Please design the rigid outlet where a cable leaves a forearm-worn electronics case and enters a rubber bellows; 200 a year.

Datum: the case's front face, with heights from the inner floor of the case.

- The front wall is 1.5 mm thick and belongs to the lid, which comes down from above. Its opening is 28.4 mm wide and open at the bottom, with its top 7.6 mm up.
- Behind the wall, 1.7 mm is free before a low lip on the floor.
- The bellows begins 11 mm in front of the face. Its cuff is 3.5 mm deep: 27.5 × 6.5 mm inside for the first 1.7 mm, then widening from 29.6 × 8.6 mm.
- A braided cable about 3 mm thick slides through by up to 36 mm as the wrist bends.

The outlet has to stay put when the bellows tugs. It is in plain view, and sweat reaches it.

The lid closes from above, and that can do the fastening. A neck of 28 × 7 mm lies in the wall's opening, 0.2 mm clear at the sides and the top. Behind it a flange, 32 mm wide and 1.5 mm thick, stands on the floor between wall and lip. Once the lid is on, the outlet can't move either way, and it needs no screw.

In front, a body of 33 × 9.6 mm covers the opening's edges and fills the way to the bellows, 0.2 mm short of the case. From there a spigot of 28 × 7 mm carries a barb 0.8 mm high. The bellows' tight bead stretches over it and hooks behind.

The bore is 25.6 × 4.6 mm right through, which leaves 1.2 mm of wall at the neck and lets the braid slide. Both its mouths are rounded by 0.5 mm, because square edges would chafe the braid at every bend of the wrist. The spigot's wall is 0.9 mm at its tip, so 0.4 mm of flat end is left there. A fine groove runs round the body near its front.

It is printed in PA12, standing on the flange, and lacquered because it shows.

CAD program (FreeCAD, mm):

```python
"""Cable duct. y runs out of the case from its front face; z = 0 lies 1.6 mm under the case's inner floor."""

import math

import FreeCAD as App
import Part
from FreeCAD import Vector

LEAD_IN = 0.3
PRINT_PLAY = 0.2
DUCT_BODY, DUCT_SIZE, DUCT_R, DUCT_Z, DUCT_WALL, BARB = (33, 9.6), (28, 7), 3, 5.5, 1.2, 0.8
DUCT_SEAM_Y, SEAM = 9.2, (0.4, 0.25)  # width, depth
DUCT_MOUTH = 0.5  # radius at both ends of the bore, where the braid slides
BELLOWS_START = 11
BELLOWS_CUFF = 3.5
BELLOWS_BEAD = 1.8
CASE_FLOOR = 1.6
CASE_WALL = 1.5


def brick(x0, x1, y0, y1, z0, z1):
    return Part.makeBox(x1 - x0, y1 - y0, z1 - z0, Vector(x0, y0, z0))


def rounded_rectangle(y, width, height, r):
    """Wire across the duct at y, centred on the duct's axis."""
    x, z = width / 2, height / 2
    a, b = x - r, z - r  # centres of the corners
    m = r * math.sqrt(0.5)

    def p(px, pz):
        return Vector(px, y, DUCT_Z + pz)

    outline = [
        Part.LineSegment(p(-a, -z), p(a, -z)),
        Part.Arc(p(a, -z), p(a + m, -b - m), p(x, -b)),
        Part.LineSegment(p(x, -b), p(x, b)),
        Part.Arc(p(x, b), p(a + m, b + m), p(a, z)),
        Part.LineSegment(p(a, z), p(-a, z)),
        Part.Arc(p(-a, z), p(-a - m, b + m), p(-x, b)),
        Part.LineSegment(p(-x, b), p(-x, -b)),
        Part.Arc(p(-x, -b), p(-a - m, -b - m), p(-a, -z)),
    ]
    return Part.Wire([curve.toShape() for curve in outline])


def duct_section(y, more=0):
    return rounded_rectangle(y, DUCT_SIZE[0] + 2 * more, DUCT_SIZE[1] + 2 * more, DUCT_R + more)


def barbed_spigot(root, toward):
    """The bead in a cuff of the bellows is stretched over it, and hooks behind the barb."""
    rows = ((0, 0), (BELLOWS_BEAD, 0), (BELLOWS_BEAD + 0.1, BARB), (BELLOWS_BEAD + 0.6, BARB), (BELLOWS_CUFF, -LEAD_IN))
    return Part.makeLoft([duct_section(root + toward * y, more) for y, more in rows], True, True)


body = Part.Face(rounded_rectangle(PRINT_PLAY, *DUCT_BODY, DUCT_R)).extrude(Vector(0, BELLOWS_START - PRINT_PLAY, 0))

seam = brick(-DUCT_BODY[0] / 2, DUCT_BODY[0] / 2, DUCT_SEAM_Y - SEAM[0], DUCT_SEAM_Y,
             DUCT_Z - DUCT_BODY[1] / 2, DUCT_Z + DUCT_BODY[1] / 2)
seam_core = rounded_rectangle(DUCT_SEAM_Y - SEAM[0], *(size - 2 * SEAM[1] for size in DUCT_BODY), DUCT_R - SEAM[1])
seam = seam.cut(Part.Face(seam_core).extrude(Vector(0, SEAM[0], 0)))

# the case's wall shuts round this neck, in front of the flange
neck = Part.Face(duct_section(1)).extrude(Vector(0, -(CASE_WALL + 2), 0))
flange = brick(-DUCT_SIZE[0] / 2 - 2, DUCT_SIZE[0] / 2 + 2, -2 * CASE_WALL, -CASE_WALL, CASE_FLOOR, DUCT_Z + DUCT_SIZE[1] / 2)
bore = Part.Face(duct_section(-5, -DUCT_WALL)).extrude(Vector(0, BELLOWS_START + 10, 0))

duct = body.cut(seam)
for piece in (barbed_spigot(BELLOWS_START, 1), neck, flange):
    duct = duct.fuse(piece).removeSplitter()
duct = duct.cut(bore).removeSplitter()

ends = sorted(duct.Faces, key=lambda face: face.CenterOfMass.y)
mouths = [edge for end in (ends[0], ends[-1])
          for wire in end.Wires if not wire.isSame(end.OuterWire)
          for edge in wire.Edges]
duct = duct.makeFillet(DUCT_MOUTH, mouths)

result = duct
Part.show(result)
```
